Each long side of a cutting gantry has a beam on which the bridge rolls. Measure from the beam's inner face, top face and mid-length.

- On top: a 40 mm wide guide, centred 27 mm from the inner face, 3,400 mm long, with M5 hole pairs 30 mm apart at 150 mm pitch. A rack covers 77 to 94 mm, its M5 screws at 84 mm: 11 at 150 mm pitch in each of two lengths, centred at ±848 mm.
- Near the guide's ends: end stops on two M5 screws each, 17 and 37 mm from the inner face, at ±1,727 mm; switches on two M3 screws each, 10.5 mm apart, at ±1,690 mm, centred 62 mm from the inner face.
- Below: 80 mm square legs at 0 and ±1,787 mm, flush with the inner face.
- Through the sides: 20 mm sleeves for frame bolts at ±1,767 and ±1,807 mm, 40 mm down.
- An earth screw, M5, on the outer face.
- Rolling load: 625 N at any point. With end caps of 3 mm, 3,660 mm overall.
- 120 a year, left and right.

Guide and rack reach from 7 to 94 mm across the top, so 100 mm of width will do, though their outer 1 to 2 mm overhang the tube's rounded corners. I take 100 x 80 x 5 mm S235 tube, sawn to 3,654 mm so that the caps make up the length.

Between two legs, 625 N at mid-span bends it by about 0.22 mm, counted as a simple beam. The 5 mm wall also gives an M5 screw six turns of thread, so no nuts are needed inside a closed tube.

The guide is held at every second hole pair, 300 mm apart, which halves the tapping. All threads are cut in a jig after the legs are welded on, because weld pull would move them.

Every pattern on top is symmetrical about mid-length, so the same beam turned round serves the other side. The sleeve holes go through both walls at mid-height. The ends' outer edges are broken by 0.3 mm.

The part in CadQuery (millimetres):

```python
"""Side beam. Drawn as the right one, with +x outward; the left one is the same, turned round.
The origin is the tube's centre: the inner face is x = -50, the top face z = 40, mid-length y = 0."""

import math
import cadquery as cq

BOTH = (1, -1)
EDGE_BREAK = 0.3  # brushed onto cut edges that a hand meets, where the piece is too large or limp for the tumbler
SIDE_TUBE = (100, 80, 5, 8)
CRUSH_D = 20
FRAME_LENGTH = 3660  # over both end caps
FRAME_INSIDE = 908  # from the middle to the inner faces of side beams and legs
FRAME_TOP = 650
CAP_T = 3
SIDE_X, SIDE_Z = FRAME_INSIDE + SIDE_TUBE[0] / 2, FRAME_TOP - SIDE_TUBE[1] / 2
LEG_Y = 1787
FRAME_BOLT_Y = 20
GUIDE_HOLES = 30
GUIDE_X = 935
GUIDE_PITCH = 150
Y_GUIDE, Y_GUIDE_SCREWS = 3400, (2 * GUIDE_PITCH, 12)  # length; pitch and number of the screw pairs
MODULE = 1.5
TOOTH = math.pi * MODULE
RACK_TEETH = 360
RACK_SCREWS = (150, 11)
RACK_LENGTH = RACK_TEETH * TOOTH
RACK_HOLE = 8.5  # from the pitch line
Y_PITCH_LINE = 1000.5
BUFFER_H = 15
STOP_HOLES = (12, 20)
SWITCH_HOLES = 10.5
SWITCH_BESIDE = 35
Y_SWITCH = 1690
FRAME_EARTH = (170, SIDE_Z)


def row(pitch, count):
    return [(k - (count - 1) / 2) * pitch for k in range(count)]


def guide_holes(screws):
    """(along, across) of the screws of a guide."""
    return [(s, side * GUIDE_HOLES / 2) for s in row(*screws) for side in BOTH]


def stop_holes(guide):
    return [(end * (guide / 2 + BUFFER_H + STOP_HOLES[0]), side * STOP_HOLES[1] / 2) for end in BOTH for side in BOTH]


def switch_holes(along):
    return [(end * along, side * SWITCH_HOLES / 2) for end in BOTH for side in BOTH]


def rack_screws(lengths):
    return [middle + s for middle in row(RACK_LENGTH, lengths) for s in row(*RACK_SCREWS)]


w, h, wall, r = SIDE_TUBE
length = FRAME_LENGTH - 2 * CAP_T
guide, rack = GUIDE_X - SIDE_X, Y_PITCH_LINE - RACK_HOLE - SIDE_X
top = cq.Workplane("XY", origin=(0, 0, h / 2))
outside = cq.Workplane("YZ", origin=(w / 2, 0, 0))

bore = cq.Workplane("XY").box(w - 2 * wall, length, h - 2 * wall).edges("|Y").fillet(r - wall)
beam = (
    cq.Workplane("XY")
    .box(w, length, h)
    .edges("|Y")
    .fillet(r)
    # The outer edges of both sawn ends
    .faces("<Y or >Y")
    .edges()
    .chamfer(EDGE_BREAK)
    .cut(bore)
)
beam = (
    beam.copyWorkplane(top)
    .pushPoints([(guide + u, s) for s, u in guide_holes(Y_GUIDE_SCREWS) + stop_holes(Y_GUIDE)])
    .hole(5, wall)
    .copyWorkplane(top)
    .pushPoints([(rack, s) for s in rack_screws(2)])
    .hole(5, wall)
    .copyWorkplane(top)
    .pushPoints([(guide + SWITCH_BESIDE + u, s) for s, u in switch_holes(Y_SWITCH)])
    .hole(3, wall)
    .copyWorkplane(outside)
    .pushPoints([(end * LEG_Y + side * FRAME_BOLT_Y, 0) for end in BOTH for side in BOTH])
    .hole(CRUSH_D, w)
    .copyWorkplane(outside)
    .pushPoints([(-FRAME_EARTH[0], FRAME_EARTH[1] - SIDE_Z)])
    .hole(5, wall)
)

result = beam
```
